On a delta picker, a slim motor unit of about 4.4 kg hangs between two parallel rods. This part closes the top of the motor case and is also what the unit hangs by.

Take the pivot axis as datum. The case's top face lies 55 mm below it, with a 63 mm bore and four M3 threads on a 69 mm circle, at 45° to the pivot axis. The case's outline there is a rounded shape, 84 mm along the pivot axis by 73 mm, with its middle 2.75 mm off the bore's, toward the robot's centre, and the cap should carry it on.

Two bridge plates, 18 mm wide, pass the pivot, one on each side. Their bushes run between faces 30.4 mm apart, on shouldered screws with M5 threads 9.5 mm long. The plates swing 44° either way and must not touch anything.

An emergency stop reaches 6 g. The unit is hosed down, IP67. 300 a year.

The outline is a free-form skin, and a lug has to grow out of it, so I investment-cast the cap in A356 and machine only what mates.

The lug is spot-faced to 30 mm across the pivot, which leaves the bushes 0.2 mm of play on each side. One hole right through is threaded M5 from both sides. The stop load is only 4.4 × 6 × 9.81 = 259 N, so size follows the screws: the lug's end has a 10 mm radius, and it widens toward the flange.

The flange is 8 mm thick. Its top lies 47 mm below the pivot, which keeps it about 1.5 mm clear of a plate at full swing. A 3 mm spigot, 62.96 mm across, centres the cap in the case. Face and spigot are turned in one chucking. Four 3.4 mm holes take the screws; sealant closes the joint.

CAD program (FreeCAD, mm):

```python
"""Wrist cap. Closes the case, and hangs it by a lug from the middle of the bridge.

z = 0 is the pivot, and z counts downward, toward the case. CAP_Z, CASE_Z and the heights in WRIST_ROWS count from a line PIVOT_S above the pivot.
"""

import math
import FreeCAD as App
import Part
from FreeCAD import Vector

SLIP = 0.04
LEAD = 0.5
DRAFT = 1.5
CLEAR = {3: 3.4, 4: 4.5, 5: 5.5, 6: 6.6, 8: 9, 10: 11, 16: 17.5}
PIVOT_S = 55
PIVOT_HALF = 15
BUSH_RIM = 15
WRIST_ROWS = [(101, -39, 37, 34, 3), (110, -45, 39.5, 36.5, 3), (150, -59, 41.5, 38, 3), (215, -62, 42, 38.5, 3), (255, -60, 41.5, 38, 3), (280, -55, 40, 36.5, 2.9), (299, -47, 36, 31, 2.6),
              (314, -35, 29.5, 25, 2.2), (327, -23.6, 23.2, 22.8, 2), (340, -22.3, 22.3, 22.3, 2), (390, -21.4, 21.4, 21.4, 2)]  # z; inner and outer x, half width, and how square the section is
WAX_STOCK, WRIST_DRUM = 1, 120
CASE_CIRCLE = 69
CAP_Z = 102
CASE_Z = 110
CAP_PILOT = 63


def sin(angle):
    return math.sin(math.radians(angle))


def cos(angle):
    return math.cos(math.radians(angle))


def tan(angle):
    return math.tan(math.radians(angle))


def polar(r, angle):
    return r * cos(angle), r * sin(angle)


def circle_of(count, diameter, start=0):
    return [polar(diameter / 2, start + k * 360 / count) for k in range(count)]


def spline(points, start, end):
    """A cubic through points at parameters 0, 1, 2..., with the derivatives start and end at its ends."""
    last = len(points) - 1
    value, ratio = points[0] + start * (1 / 3), 0
    steps = []
    for k in range(1, last):
        low, high = 3 if k == 1 else 2, 3 if k == last - 1 else 2
        pivot = 12 - low - high - low * ratio
        value, ratio = (points[k] * 12 - value * low) * (1 / pivot), high / pivot
        steps.append((value, ratio))
    poles = [points[-1], points[-1] - end * (1 / 3)]
    for value, ratio in reversed(steps):
        poles.append(value - poles[-1] * ratio)
    poles += [points[0] + start * (1 / 3), points[0]]
    curve = Part.BSplineCurve()
    curve.buildFromPolesMultsKnots(poles[::-1], [4] + [1] * (last - 1) + [4], [float(k) for k in range(last + 1)], False, 3)
    return curve.toShape()


def section(x, y0, y1, z0, z1, n, mid, slope):
    """The outline across X at x: y0 to y1 wide at height mid, z0 to z1 high; n is 2 for an ellipse, 6 for nearly square."""
    y, wide, edges = (y0 + y1) / 2, (y1 - y0) / 2, []
    for high in (z1 - mid, z0 - mid):
        lean = min(slope * abs(high), 0.6 * wide)
        turns = [k * math.pi / 400 for k in range(401)]
        rise = [abs(math.sin(t)) ** (2 / n) if 0 < k < 400 else 0 for k, t in enumerate(turns)]
        fine = [Vector(x, y + (wide - lean * r) * math.copysign(abs(math.cos(t)) ** (2 / n), math.cos(t)), mid + high * r) for t, r in zip(turns, rise)]
        run = [0]
        for a, b in zip(fine, fine[1:]):
            run.append(run[-1] + (b - a).Length)
        points, i = [fine[0]], 0
        for k in range(1, 12):
            s = run[-1] * k / 12
            while run[i + 1] <= s:
                i += 1
            points.append(fine[i] + (fine[i + 1] - fine[i]) * ((s - run[i]) / (run[i + 1] - run[i])))
        points.append(fine[-1])
        start, end = [Vector(0, -lean, way * high).normalize() * (run[-1] / 12) for way in (1, -1)]
        edges.append(spline(points, start, end))
    return Part.Wire(edges)


def even(rows, count):
    """Rows at even steps, on curves that pass through the given ones and never overshoot them."""
    steps = [math.hypot(b[0] - a[0], max(abs(v - u) for u, v in zip(a[1:5], b[1:5]))) for a, b in zip(rows, rows[1:])]
    rates = [[(v - u) / h for u, v in zip(a, b)] for a, b, h in zip(rows, rows[1:], steps)]
    slopes = [rates[0], *([2 * p * q / (p + q) if p * q > 0 else 0 for p, q in zip(a, b)] for a, b in zip(rates, rates[1:])), rates[-1]]
    out = []
    for i in range(count):
        s, k = i * sum(steps) / (count - 1), 0
        while k < len(steps) - 1 and s > steps[k]:
            s, k = s - steps[k], k + 1
        t, h = s / steps[k], steps[k]
        out.append([(1 + 2 * t) * (1 - t) ** 2 * a + t * (1 - t) ** 2 * h * p + t * t * (3 - 2 * t) * b + t * t * (t - 1) * h * q
                    for a, b, p, q in zip(rows[k], rows[k + 1], slopes[k], slopes[k + 1])])
    return out


def sculpted(rows, count):
    """A smooth solid along X through rows (x, y0, y1, z0, z1, n), parted at z = 0."""
    rows = even([(*r, 0) for r in rows], count)
    near = [(rows[max(k - 1, 0)], rows[min(k + 1, count - 1)]) for k in range(count)]
    steep = [min(math.hypot(1, max(abs(b[1] - a[1]), abs(b[2] - a[2])) / (b[0] - a[0])), 4) for a, b in near]
    return Part.makeLoft([section(*r, tan(DRAFT) * s) for r, s in zip(rows, steep)], True, False, False, 8)


CASE_SCREWS = circle_of(4, CASE_CIRCLE, 45)


def wrist_skin():
    """The skin of the whole motor unit, from the cap to its lower end; the cap is a slice of it."""
    rows = [(z, x0, x1, -wide, wide, n) for z, x0, x1, wide, n in WRIST_ROWS]
    skin = sculpted(rows, 43)
    skin.Placement = App.Placement(Vector(0, 0, 0), App.Rotation(Vector(0, 0, 1), Vector(1, 0, 0), Vector(0, 1, 0)))
    return skin


def wrist_slice(z0, z1, origin):
    """The skin between the heights z0 and z1, moved so that the height origin becomes z = 0."""
    slab = Part.makeBox(200, 200, z1 - z0, Vector(-100, -100, z0 - origin))
    return wrist_skin().translated(Vector(0, 0, -origin)).common(slab)


def wrist_cap_casting():
    """z = 0 is the pivot; the face and the spigot have stock."""
    top, face, side = CAP_Z - PIVOT_S, CASE_Z - PIVOT_S, PIVOT_HALF + WAX_STOCK / 2
    spigot = Part.makeCylinder(CAP_PILOT / 2 + WAX_STOCK, 3 + WAX_STOCK, Vector(0, 0, face))

    # the lug flares into the cap through a radius of 30
    flare = math.degrees(math.atan2(17 - 10, 15))
    low = top - 14 - 30 * tan(flare / 2)
    bend = [(10 + 30 - 30 * cos(a), low + 30 * sin(a)) for a in (0, flare / 2, flare)]
    right = [Vector(-side, y, z) for y, z in bend]
    left = [Vector(-side, -y, z) for y, z in bend]
    foot_right, foot_left = Vector(-side, 10, 0), Vector(-side, -10, 0)
    top_right, top_left = Vector(-side, 17, top + 1), Vector(-side, -17, top + 1)
    profile = Part.Wire([
        Part.Arc(foot_left, Vector(-side, 0, -10), foot_right).toShape(),
        Part.LineSegment(foot_right, right[0]).toShape(),
        Part.Arc(right[0], right[1], right[2]).toShape(),
        Part.LineSegment(right[2], top_right).toShape(),
        Part.LineSegment(top_right, top_left).toShape(),
        Part.LineSegment(top_left, left[2]).toShape(),
        Part.Arc(left[2], left[1], left[0]).toShape(),
        Part.LineSegment(left[0], foot_left).toShape(),
    ])
    lug = Part.Face(profile).extrude(Vector(2 * side, 0, 0))
    return wrist_slice(CAP_Z, CASE_Z + WAX_STOCK, PIVOT_S).fuse([spigot, lug]).removeSplitter()


def wrist_cap_turning():
    """The cap's face and spigot, on a drum that holds its skin."""
    face, spigot = CASE_Z - PIVOT_S, CAP_PILOT - SLIP
    drum = Part.makeCylinder(WRIST_DRUM / 2, face + 12, Vector(0, 0, -12))
    pilot = Part.makeCylinder(spigot / 2, 3 - LEAD, Vector(0, 0, face))
    lead = Part.makeCone(spigot / 2, spigot / 2 - LEAD, LEAD, Vector(0, 0, face + 3 - LEAD))
    return drum.fuse([pilot, lead]).removeSplitter()


top, face = CAP_Z - PIVOT_S, CASE_Z - PIVOT_S
cap = wrist_cap_casting().common(wrist_cap_turning())

holes = [Part.makeCylinder(5 / 2, 2 * PIVOT_HALF, Vector(-PIVOT_HALF, 0, 0), Vector(1, 0, 0))]
for side in (-1, 1):
    holes.append(Part.makeCylinder((BUSH_RIM + 1) / 2, 3, Vector(side * PIVOT_HALF, 0, 0), Vector(side, 0, 0)))
for x, y in CASE_SCREWS:
    holes.append(Part.makeCylinder(CLEAR[3] / 2, face - top, Vector(x, y, top)))

result = cap.cut(holes).removeSplitter()
Part.show(result)
```
